The left wheel of a cleaning robot hangs on a swinging gear arm, and this open case is the arm's body: it holds the motor, three gear pins and the wheel's bearing, and may briefly carry the robot's whole 36 N at the wheel. From the pivot (rearward, up, in mm) the motor, 24.4 across with screws 17 apart, sits at 0, 0, the 2 mm pins at 9.9, −3.6, at 20.7, −9.8 and at 34.1, −0.7, and the 14 × 5 bearing at 51.5, −3; the gears need 9.4 of depth outboard of a plane 3.3 from the tyre's side, under a flat cover, and the bearing lies 2 to 7 inboard. The arm turns 30° in a 27.9 bore through a wall 22.1 to 24.3 inboard of that plane and, on an 8 mm trunnion of the cover, in an 8.3 bore through a wall 13.5 to 15.7 outboard of it, a spring pulls with 15 N at 29 from the pivot, 15° ahead of upright, a fixed stop meets it 14.5 above the pivot over the axle, the end of a slot 5 wide, 7.5 behind the pivot and 18.2 above it, stops the spring's lever when the wheel is fully down, and 120,000 are needed a year.

Gear centres must hold under load, so the case is PA6 with 30% glass, injection moulded, with the core forming the gear room.

The motor lies on the pivot, so its sleeve can be the hinge's inboard end. The cover's trunnion is the outboard end and keeps the arm from tipping in the thin wall. The sleeve steps down to a 27.6 mm journal, which leaves 0.15 mm of play all round, and a shoulder stops the arm inboard, as the cover's does outboard.

The tyre runs close by, so the floor is 2.5 mm thick and clears it by 0.8 mm. The side walls are 2 mm. The bearing's boss reaches inboard inside the wheel; the bearing goes in from the gear side against a lip.

The pins press into 1.98 mm holes. Small bosses round two of them keep the wheels off the floor.

The spring pulls on a horn of 5 × 3.6 mm. At its root the stress is 15 N × 13.7 mm / 15 mm³ = 14 MPa. A lug over the axle meets the stop. With the wheel fully down, the horn leans 15° rearward and meets the end of its slot, (2.5 + 18.2 × sin 15°) / cos 15° = 7.5 mm behind the pivot.

The part in FreeCAD (millimetres):

```python
"""Left arm case."""

import math
import FreeCAD as App
import Part
from FreeCAD import Vector

DRAFT = 1.0
RIB_DRAFT = 0.6
ROOT_R = 0.7
BIG, SMALL = 2.9, 2.2  # thread-forming screws
PILOT = {BIG: 2.3, SMALL: 1.7}
BOSS = {BIG: 5.8, SMALL: 4.6}
AXLE_Y = 5.0
TYRE_R = 35.0
PIVOT_Y, PIVOT_Z = -46.5, 38.0
ARM_X, ARM_DROP = 117.0, 30.0
ARM_IN = -2.7
GEAR_ROOM = (-0.2, 9.2)
HOUSING_X = (92.5, 132.5)
HOUSING_T = 2.2
SLEEVE_R = 15.0
JOURNAL_R = 13.8
END_PLAY = 0.35
ARM_SCREWS = [(17.5, 8.5), (37.5, -17.0), (-9.5, 3.0)]  # from the pivot
ARM_STOP_Z = 52.5
HORN_L, HORN_W, HORN_Z = 29.0, 5.0, (5.6, 9.2)
HORN_TURN = ARM_DROP / 2  # the horn swings evenly about the upright
PINION = (0.5, 14, 0.3)
GEAR_1 = ((0.5, 28, -0.3), (0.5, 12, 0.3))
GEAR_2 = ((0.5, 38, -0.3), (0.6, 12, 0.3))
GEAR_3 = ((0.6, 42, -0.3), (0.8, 12, 0.3))
GEAR_OUT = (0.8, 32, -0.3)
GEAR_PIN = 2.0
THRUST_D, THRUST_H = 4.2, 0.4  # a boss round its pin keeps a wheel's gate scar off the wall
PIN_SEAT = GEAR_PIN - 0.02
OUTPUT_BEARING = (7.0, 14.0, 5.0)  # 687
BEARING_Z = -7.2
BEARING_LIP = 1.2
MOTOR_D, MOTOR_HOLES = 24.4, 17.0  # motors of the 300, 310 and 370 sizes


def polar(r, angle, centre=(0, 0)):
    return centre[0] + r * math.cos(math.radians(angle)), centre[1] + r * math.sin(math.radians(angle))


def bearing_to(a, b):
    return math.degrees(math.atan2(b[1] - a[1], b[0] - a[0]))


def line(a, b):
    return Part.LineSegment(Vector(*a, 0), Vector(*b, 0)).toShape()


def arc(a, b, c):
    return Part.Arc(Vector(*a, 0), Vector(*b, 0), Vector(*c, 0)).toShape()


def oblong(xs, ys, grow=0):
    x0, x1, y0, y1 = xs[0] - grow, xs[1] + grow, ys[0] - grow, ys[1] + grow
    return Part.makePolygon([Vector(x0, y0), Vector(x1, y0), Vector(x1, y1), Vector(x0, y1), Vector(x0, y0)])


def hull(*circles, grow=0):
    """The outline of a band laid round circles ((x, y), r)."""
    circles, used = [(c, r + grow) for c, r in circles], []
    for angle in range(360):
        x, y = polar(1, angle)
        outer = max(circles, key=lambda c: c[0][0] * x + c[0][1] * y + c[1])
        used += [outer] * (outer not in used[-1:])
    used = used[:-1] if used[0] == used[-1] else used
    leave = [bearing_to(a, b) - math.degrees(math.acos((ra - rb) / math.dist(a, b))) for (a, ra), (b, rb) in zip(used, used[1:] + used[:1])]
    edges = []
    for k, (centre, r) in enumerate(used):
        start, sweep, (after, r_after) = leave[k - 1], (leave[k] - leave[k - 1]) % 360, used[(k + 1) % len(used)]
        edges.append(arc(*[polar(r, start + f * sweep, centre) for f in (0, 0.5, 1)]))
        edges.append(line(polar(r, leave[k], centre), polar(r_after, leave[k], after)))
    return Part.Wire(edges)


def drafted(plan, start, end, draft=DRAFT):
    """The outline plan(grow) carried from z = start to end, narrowing by the draft on the way."""
    inset = abs(end - start) * math.tan(math.radians(draft))
    wires = [plan(0), plan(-inset)]
    wires[0].translate(Vector(0, 0, start))
    wires[1].translate(Vector(0, 0, end))
    return Part.makeLoft(wires, True, True)


def bores(places, d, start, end, draft=0):
    length, way = abs(end - start), Vector(0, 0, 1 if end > start else -1)
    if not draft:
        return [Part.makeCylinder(d / 2, length, Vector(*at, start), way) for at in places]
    r_end = d / 2 - length * math.tan(math.radians(draft))
    return [Part.makeCone(d / 2, r_end, length, Vector(*at, start), way) for at in places]


def posts(places, d, foot, top):
    """Round posts, d across at the top and wider toward the foot."""
    return bores(places, d, top, foot, -RIB_DRAFT)


def pilots(places, screw, mouth, end):
    """Drafted holes for thread-forming screws."""
    return bores(places, PILOT[screw] + 0.05, mouth, end, RIB_DRAFT)


def centres(pinion, wheel):
    return pinion[0] * (pinion[1] + wheel[1]) / 2


def knee(a, ra, b, rb):
    """The point ra from a and rb from b, left of the line from a to b."""
    d = math.dist(a, b)
    return polar(ra, bearing_to(a, b) + math.degrees(math.acos((ra * ra + d * d - rb * rb) / (2 * ra * d))), a)


WHEEL_STAGES = [(PINION, GEAR_1[0]), (GEAR_1[1], GEAR_2[0]), (GEAR_2[1], GEAR_3[0]), (GEAR_3[1], GEAR_OUT)]
AXLE = (AXLE_Y - PIVOT_Y, TYRE_R - PIVOT_Z)
SHAFT_1 = polar(centres(*WHEEL_STAGES[0]), -20)
SHAFT_2 = polar(centres(*WHEEL_STAGES[1]), -30, SHAFT_1)
SHAFT_3 = knee(SHAFT_2, centres(*WHEEL_STAGES[2]), AXLE, centres(*WHEEL_STAGES[3]))
WHEEL_SHAFTS = [(0, 0), SHAFT_1, SHAFT_2, SHAFT_3, AXLE]
WHEEL_MOTOR_SCREWS = [polar(MOTOR_HOLES / 2, a) for a in (70, 250)]


def arm_plan(grow=0):
    return hull(((0, 0), SLEEVE_R + 0.3), (SHAFT_2, 12.8), (SHAFT_3, 15.6), (AXLE, 16.0), grow=grow)


def horn_plan(grow=0):
    """The upright horn, with its two outer corners rounded."""
    w, foot, tip, r = HORN_W / 2 + grow, 13 - grow, HORN_L + 3 + grow, 2 + grow
    s = r * (1 - math.sqrt(0.5))
    return Part.Wire([
        line((-w, foot), (w, foot)),
        line((w, foot), (w, tip - r)),
        arc((w, tip - r), (w - s, tip - s), (w - r, tip)),
        line((w - r, tip), (r - w, tip)),
        arc((r - w, tip), (s - w, tip - s), (-w, tip - r)),
        line((-w, tip - r), (-w, foot)),
    ])


def bearing_boss(part, at):
    """Boss and seat for the output's ball bearing, which goes in from the gears' side and is trapped between a lip and the output gear's shoulder."""
    outer, end = OUTPUT_BEARING[1] / 2, BEARING_Z - BEARING_LIP
    part = part.fuse(posts([at], OUTPUT_BEARING[1] + 4, ARM_IN + 0.5, end)).removeSplitter()
    return part.cut([
        Part.makeCylinder(outer - 1.1, BEARING_LIP, Vector(*at, end)),
        Part.makeCylinder(outer - 0.02, 4.6, Vector(*at, BEARING_Z)),
        Part.makeCone(outer - 0.02, outer + 0.2, 0.4, Vector(*at, BEARING_Z + 4.6)),
        Part.makeCone(outer + 0.2, outer + 0.25, -BEARING_Z - 5, Vector(*at, BEARING_Z + 5)),
    ]).removeSplitter()


def make_left_arm_case():
    """The gear arm from its pivot: x runs rearward, y up and z outboard. The brief's plane, the gear room's floor, is at z = -0.2."""
    floor, rim = GEAR_ROOM
    stop = ARM_STOP_Z - PIVOT_Z
    part = drafted(arm_plan, rim, ARM_IN)
    lug = drafted(lambda grow: oblong((AXLE[0] - 7, AXLE[0] + 5), (stop - 2.6, stop), grow), rim, rim - 8.5, RIB_DRAFT)  # stop lug
    horn = drafted(horn_plan, *HORN_Z[::-1])
    horn.rotate(Vector(0, 0, 0), Vector(0, 0, 1), HORN_TURN)
    part = part.fuse([lug, horn]).removeSplitter()
    part = part.cut(bores([polar(HORN_L, 90 + HORN_TURN)], 2.0, *HORN_Z))  # eye for the spring

    shoulder, end = HOUSING_X[0] + HOUSING_T + END_PLAY - ARM_X, HOUSING_X[0] - 1 - ARM_X
    down = Vector(0, 0, -1)
    sleeve = Part.makeCone(SLEEVE_R, SLEEVE_R - 0.25, ARM_IN - shoulder, Vector(0, 0, ARM_IN), down)
    journal = Part.makeCone(JOURNAL_R, JOURNAL_R - 0.04, shoulder - end, Vector(0, 0, shoulder), down)
    motor_room = Part.makeCone(MOTOR_D / 2 + 0.15, MOTOR_D / 2 + 0.38, ARM_IN - end, Vector(0, 0, ARM_IN), down)
    part = part.fuse(sleeve.fuse(journal).cut(motor_room)).removeSplitter()

    core = drafted(lambda grow: arm_plan(grow - 2.0), rim, floor)
    core = core.makeFillet(ROOT_R, [e for e in core.Edges if abs(e.CenterOfMass.z - floor) < 0.01])
    part = part.cut(core)
    part = part.fuse(posts(ARM_SCREWS, BOSS[SMALL], floor - 0.5, rim)).removeSplitter()
    part = part.cut(pilots(ARM_SCREWS, SMALL, rim, floor + 1.5))
    part = bearing_boss(part, AXLE)

    # roots of the motor room and the bearing boss
    roots = [e for e in part.Edges
             if abs(e.CenterOfMass.z - ARM_IN) < 0.01 and isinstance(e.Curve, Part.Circle) and e.Curve.Radius < MOTOR_D / 2 + 0.2]
    part = part.makeFillet(ROOT_R, roots)

    part = part.cut(bores([(0, 0)], 6.6, ARM_IN, floor) + bores(WHEEL_MOTOR_SCREWS, 3.3, ARM_IN, floor))
    part = part.fuse(posts([SHAFT_1, SHAFT_3], THRUST_D, floor - 0.5, floor + THRUST_H)).removeSplitter()
    part = part.cut(bores(WHEEL_SHAFTS[1:4], PIN_SEAT, floor + THRUST_H, floor - 1.3))
    return part.removeSplitter()


result = make_left_arm_case()
Part.show(result)
```
